A clear, tray-shaped window covers a row of breakers on the chest of a display figure. It swings up by hand on two of these.

- The window is 15 mm high and stands 0.1 mm off the cover's face. Its top wall leans inward by 5°. The part is fixed to this wall without holes in the acrylic.
- The cover has pairs of lugs with 44.6 mm between them. A 4 mm spring pin, 55 mm long, runs in their 4.5 mm holes. The pin must turn with the window.
- The pin's axis lies 8 mm above the foot of the window's top wall and 8.3 mm off the cover's face.
- The window opens by 180° and then rests on a badge that stands 1.5 mm proud of the cover.
- A pull of about 9 N at the lower edge opens it.

Two are needed in all, for indoor use.

Glue is the only fastening that leaves the acrylic whole, so the part is a barrel with a broad leaf. It is printed in PA12: two pieces justify no tool, and the 5° face comes free.

The leaf's face follows the lean of the window wall. It is 44 mm long and 9 mm high, about 396 mm² of glue. If one pin took the whole 9 N pull, 8.4 mm from the glue, that would be 0.02 MPa of shear and, by the lever, about 0.13 MPa of tension at the leaf's edge, which is still little for a glue.

The barrel is 10 mm across with a 4 mm bore, which leaves 3 mm of wall round the pin. The spring pin grips this bore and turns in the lugs' larger holes, so the wear is there and not in the glued part. At 44 mm long it has 0.3 mm to each lug.

The leaf sits low on the barrel because the axis is 8.3 mm up. That height is half of 15.1 + 1.5 mm, so the opened window lies flat on the badge.

The part in CadQuery (millimetres):

```python
"""Chest hinge. The origin is on the pin's axis, at the middle of the barrel: x runs along the pin, y up the cover and z away from it. The cover's face is z = -8.3."""

from math import radians, tan
import cadquery as cq

pin_d = 4
roundel_h = 1.5
window_h = 15
window_draft = 5
window_gap = 0.1
hinge_l, hinge_r, hinge_gap = 44, 5, 8
hinge_rise = {"Box": 6, "Chest": (window_h + window_gap + roundel_h) / 2}  # the chest's window opens until it lies flat on the badge, the roundel
rise = hinge_rise["Chest"]

lean = tan(radians(window_draft))
low, high, leaf = 1 - rise, 10 - rise, 0.04 - hinge_gap

plate = (
    cq.Workplane("YZ")
    .polyline([(leaf - lean, low), (0, low), (0, high), (leaf - 10 * lean, high)])
    .close()
    .extrude(hinge_l / 2, both=True)
)
pin = cq.Workplane("YZ").circle(pin_d / 2).extrude(hinge_l / 2, both=True)

result = (
    cq.Workplane("YZ")
    .circle(hinge_r)
    .extrude(hinge_l / 2, both=True)
    .union(plate)
    .cut(pin)
)
```
